On a robot's equipment rack, two cross members must stay tied together when the camera above them is lifted off with its own rails. The piece that does this should also take small equipment anywhere along its length, up to 10 kg at mid-span.

Measured from the ground and the robot's middle, x toward the tail: the cross members are 20 mm slotted profile, lying across the robot with their middles at x -85 and x 165. Their tops are at 406 mm. Each has an upward slot, 6.2 mm wide, that takes M5 nuts. The camera's base plate lies over the piece with its underside at 443 mm, from x -72 to 96. A post's rear face stands at x -141.

Hands touch it, and it gets wet. Annual need: 20.

Equipment must clamp on anywhere, so the piece is slotted profile like its neighbours: 20 x 20 mm in 6063-T6, with slots on all four sides. It is sawn to 300 mm and tumbled to take off the burrs.

Lying on the cross members, it reaches up to 426 mm, 17 mm below the camera's plate. It runs a little past both members, and its front end stays 36 mm clear of the post.

Two 5.5 mm holes go right through from top to bottom, 250 mm apart, for M5 bolts into the nuts below. Through bolts need no brackets and pull the rail flat onto both members. Their heads lie outside the camera plate's length, so they can be reached.

With 10 kg at mid-span the moment is 98 N x 250 mm / 4 = 6.1 N m. The profile's section modulus is about 720 mm³, so the stress is under 10 MPa.

The model, in build123d:

```python
"""Middle rail. It lies along z, which points to the tail, and y is up. The origin is the rail's own middle: x 45 on the robot, 416 mm above the ground."""

from build123d import *

CLEAR = {3: 3.4, 4: 4.5, 5: 5.5, 6: 6.6, 8: 9}
PROFILE, PROFILE_CORE, SLOT_W, SLOT_LIP, SLOT_CAVITY, SLOT_DEEP, SLOT_FLOOR = 20, 4.2, 6.2, 1.6, 11, 6.1, 5.6  # profile 20, slot 6
UPRIGHT_XS = (-105, 165)
CROSS_XS = (UPRIGHT_XS[0] + PROFILE, UPRIGHT_XS[1])
TOP_RAIL_L, TOP_RAIL_X = 300, 45
SIDES = (-1, 1)


def outline(points, plane=Plane.XY):
    """A face inside the points; a third number rounds that corner."""
    if sum(p[0] * q[1] - q[0] * p[1] for p, q in zip(points, [*points[1:], points[0]])) < 0:
        points = points[::-1]
    with BuildSketch(plane) as sketch:
        Polygon(*[p[:2] for p in points], align=None)
        for a, b, radius in (p for p in points if len(p) > 2):
            fillet(sketch.vertices().sort_by_distance((a, b))[0], radius)
    return sketch.sketch


def at(origin, z, x=None):
    """A place whose z axis points along z."""
    return Plane(origin, x_dir=x, z_dir=z).location


T_SLOT = [(SLOT_W / 2, 0), (SLOT_W / 2, -SLOT_LIP), (SLOT_CAVITY / 2, -SLOT_LIP), (SLOT_CAVITY / 2, (SLOT_CAVITY - SLOT_FLOOR) / 2 - SLOT_DEEP), (SLOT_FLOOR / 2, -SLOT_DEEP)]
T_SLOT += [(-x, y) for x, y in T_SLOT[::-1]]


def profile_section():
    with BuildSketch() as section:
        RectangleRounded(PROFILE, PROFILE, 1.5)
        Circle(PROFILE_CORE / 2, mode=Mode.SUBTRACT)
        with PolarLocations(PROFILE / 2, 4):
            add(outline(T_SLOT), rotation=-90, mode=Mode.SUBTRACT)
    return section.sketch


MIDDLE_RAIL_BOLTS = [x - TOP_RAIL_X for x in CROSS_XS]
length = TOP_RAIL_L
bolts = MIDDLE_RAIL_BOLTS
tapped = 0

with BuildPart() as bar:
    extrude(profile_section(), length / 2, both=True)
    for z in bolts:
        with Locations(at((0, PROFILE / 2, z), (0, 1, 0))):
            Hole(CLEAR[5] / 2)  # for a through bolt
    if tapped:
        with Locations(*[at((0, 0, s * length / 2), (0, 0, s)) for s in SIDES]):
            Hole(5 / 2, tapped)

result = bar.part
```
